At each end of a drone's frame, one of these ties the left arm socket to the right one against the arms' lift. From the frame's middle, the sockets' faces are at y = ±162.5 mm and 50 mm high, each with two M4 screws 20.5 mm above and below centre, and the seat is 8 mm deep fore and aft; between y = ±136 a tank leaves only 6 mm of that depth, and beyond y = ±143 a bundle of leads needs an opening 32 mm high. Peak lift bends the joint with 137 N m, shared with plates above and below, in rain and spray; 6,000 are needed a year.

The bending acts in the upright plane, so a flat bar on edge suits it, and the tank allows little else. I cut it by laser from 8 mm 7075-T6, 325 mm long and the sockets' full 50 mm high.

Between y = ±136 the web is milled to 4 mm, which clears the tank by 2 mm. Even without help from the plates, it would see 137,000 / (4 x 50² / 6) = 82 MPa.

Each end is a fork round the leads' 32 mm opening, with 4 mm radii at its root. The two prongs are 9 x 8 mm, and their centres are 41 mm apart. They would carry 137,000 / 41 = 3.3 kN each, about 56 MPa after the screw hole is taken off. That is why the ends keep the full 8 mm.

The M4 threads run 11 mm into the prongs along the pull, and are tapped in a jig. The part is anodised.

The part in build123d (millimetres):

```python
"""Cross member. It ties the left socket to the right one against the arms' lift, and is thinned where the tank passes.
Here x runs along the brief's y, y is upright, and z runs toward the tank from the face that looks away from it."""

from collections import namedtuple
from math import radians, tan
from build123d import *

beam_w = 25
beam_wall = 2.5
beam_y = 162.5
member_t, member_web, member_web_y, member_gate, member_screw_z = 8, 4, 136, (143, 16), 20.5  # the gate lets the trunk leads into the beam
socket_h = 50
tongue_t = 10
X = Vector(1, 0, 0)
Z = Vector(0, 0, 1)
beam_outer = beam_y + beam_w / 2
sides = (-1, 1)
Drilled = namedtuple("Drilled", "at along d depth tap tap_depth sink ream", defaults=(0, 0, 0, 0))
coarse_pitch = {3: 0.5, 4: 0.7, 5: 0.8, 6: 1.0}


def tapped(at, along, size, depth):
    """A tapped hole, drilled three pitches deeper than its thread."""
    return Drilled(at, along, round(size - coarse_pitch[size], 1), depth + 3 * coarse_pitch[size] + 0.3 * size, size, depth)


def both_sides(corners):
    """Half an outline at +y, followed by its mirror image."""
    return [*corners, *((c[0], -c[1], *c[2:]) for c in reversed(corners))]


def turning(corners):
    return 1 if sum(a[0] * b[1] - b[0] * a[1] for a, b in zip(corners, [*corners[1:], corners[0]])) > 0 else -1


def outline(corners, plane=Plane.XY):
    """A polygon; a corner with a third number is rounded to that radius."""
    with BuildSketch(plane) as sketch:
        Polygon(*[c[:2] for c in corners[::turning(corners)]], align=None)
        for c in corners:
            if len(c) > 2 and c[2]:
                fillet(sketch.vertices().sort_by_distance((c[0], c[1], 0))[0], c[2])
    return sketch.sketch


def level(z, x=0, y=0):
    return Plane((x, y, z), x_dir=X, z_dir=Z)


def block(xs, ys, zs):
    return Solid.make_box(abs(xs[1] - xs[0]), abs(ys[1] - ys[0]), abs(zs[1] - zs[0]), level(min(zs), min(xs), min(ys)))


def drill(holes):
    """Cuts drilled, reamed, tapped and countersunk holes from the part being built."""
    tools = []
    for h in holes:
        point = h.d / 2 / tan(radians(59))
        mouth = (h.tap or h.ream or h.d) / 2
        side = [(h.sink / 2, 0), (mouth, h.sink / 2 - mouth)] if h.sink else [(mouth, 0)]
        side += [(mouth, h.tap_depth), (h.d / 2, h.tap_depth), (h.d / 2, h.depth - point)] if h.tap else [(mouth, h.depth - point)]
        side += [(h.d / 2, h.depth - point)] if h.ream else []
        section = Face(Wire.make_polygon([(r, 0, z) for r, z in [(0, 0), *side, (0, h.depth)]]))
        tools.append(Solid.revolve(section, 360, Axis.Z).moved(Plane(Vector(h.at), z_dir=Vector(h.along)).location))
    add(tools, mode=Mode.SUBTRACT)


tongue_outer = beam_outer - beam_wall
tongue_inner = tongue_outer - tongue_t


def member_outline():
    half = [(tongue_inner, socket_h / 2), (tongue_inner, member_gate[1]), (*member_gate, 4)]
    return outline([*both_sides(half), *((-x, -y, *r) for x, y, *r in both_sides(half))])


def member_holes():
    return [tapped((side * tongue_inner, k * member_screw_z, member_t / 2), -X * side, 4, 11) for side in sides for k in sides]


with BuildPart() as member:
    extrude(member_outline(), amount=member_t)
    add(block((-member_web_y, member_web_y), (-socket_h, socket_h), (member_web, member_t)), mode=Mode.SUBTRACT)
    drill(member_holes())

result = member.part
```
